Floor of a patient lift's housing, 100 a year. Datum: its centre; first figure rearward, second to the right, in mm.

The two end plates' inner faces are at ±237. Their folded sides stand at ±52, with 3 mm inside bend radii. On the tray stand:

- the gearbox bracket, M6 at (-35, -8) and (17, -8);
- a control board on four pressed standoffs with 4.2 shanks, at -41 and 21 by -142 and -42;
- a 24 V supply, M3 at (-34, 59) and (6, 129);
- two M4 earth studs at (-32, 180) and (-16, 180), which need metal contact;
- a cable guard, M4 from above at (37, 160) and (37, 210).

There is 7 mm free below for screw heads. The bracket passes on the gearbox's torque, 39 N m in use and 52 N m peak, about the left-right axis. The gearbox itself sits on a shaft 74 mm above the tray's top, which the end plates carry.

The tray is a flat 3 mm S235 plate, 98 × 474 mm, welded between the end plates. At 98 mm wide it lies between their bend radii and meets only flat metal. The laser cuts all twelve holes with the outline, so every unit finds its place without marking out. Three millimetres is enough for the pressed standoffs and for the guard's M4 threads. The plate is painted, but a pad round each earth stud is masked and stays bare.

A flat plate is weak in twist, but it hardly has to twist here. The shaft holds the gearbox, so its torque reaches the tray mainly as a push in the plate's own plane: 39 / 0.074 = about 530 N. Over the 474 mm span that makes 63 N m, and 98 × 3 mm on edge sees about 13 MPa. So the tray needs no folded edges. How far the gearbox moves under load still has to be measured.

The model, in OpenSCAD:

```openscad
// Lift tray. X points rearward and Y to the right; the tray's centre, the brief's datum, lies at X = -256, Y = 0, and its underside at Z = 0.
// A bare pad round each earth stud is masked from the coat.

$fn = 96;

SIDES = [-1, 1];  // left, right
CLEAR = [[3, 3.4], [4, 4.5], [5, 5.5], [6, 6.6], [8, 9], [10, 11], [12, 13]];
LIFT_FRONT = -312;
LIFT_REAR = -200;
LIFT_Y = 240;
LIFT_COVER_T = 1;
LIFT_X = (LIFT_FRONT + LIFT_REAR) / 2;
CHASSIS_T = 3;
CHASSIS_W = LIFT_REAR - LIFT_FRONT - 2 * LIFT_COVER_T;
CHASSIS_INNER = LIFT_Y - CHASSIS_T;
WINCH_X = -265;
STANDOFF_D = 4.2;
GEARBOX_BOLT = 26;
BRACKET_SCREW_Y = -8;
SUPPLY_X = -270;
SUPPLY_Y = 94;
SUPPLY_HOLES = [[-20, -35], [20, 35]];
CONTROL_X = -266;
CONTROL_Y = -92;
CONTROL_HOLES = [for (a = SIDES, b = SIDES) [a * 50, b * 31]];
EARTH_STUDS = [[-288, 180], [-272, 180]];
GUARD_X = [-306, -230];
GUARD_SCREWS = [for (y = [160, 210]) [GUARD_X[1] + 11, y]];
CHASSIS_FLAT = CHASSIS_W - 4 * CHASSIS_T;
BRACKET_SCREWS = [for (s = SIDES) [WINCH_X + s * GEARBOX_BOLT, BRACKET_SCREW_Y]];
STANDOFFS = [for (p = CONTROL_HOLES) [CONTROL_X - p[1], CONTROL_Y + p[0]]];

module holes(places, d) {
    for (p = places)
        translate(p) circle(d = d);
}

linear_extrude(height = CHASSIS_T)
    difference() {
        translate([LIFT_X, 0])
            square([CHASSIS_FLAT, 2 * CHASSIS_INNER], center = true);
        holes(BRACKET_SCREWS, lookup(6, CLEAR));
        holes(STANDOFFS, STANDOFF_D);
        holes(EARTH_STUDS, lookup(4, CLEAR));
        holes(GUARD_SCREWS, 4);
        translate([SUPPLY_X, SUPPLY_Y])
            holes(SUPPLY_HOLES, lookup(3, CLEAR));
    }
```
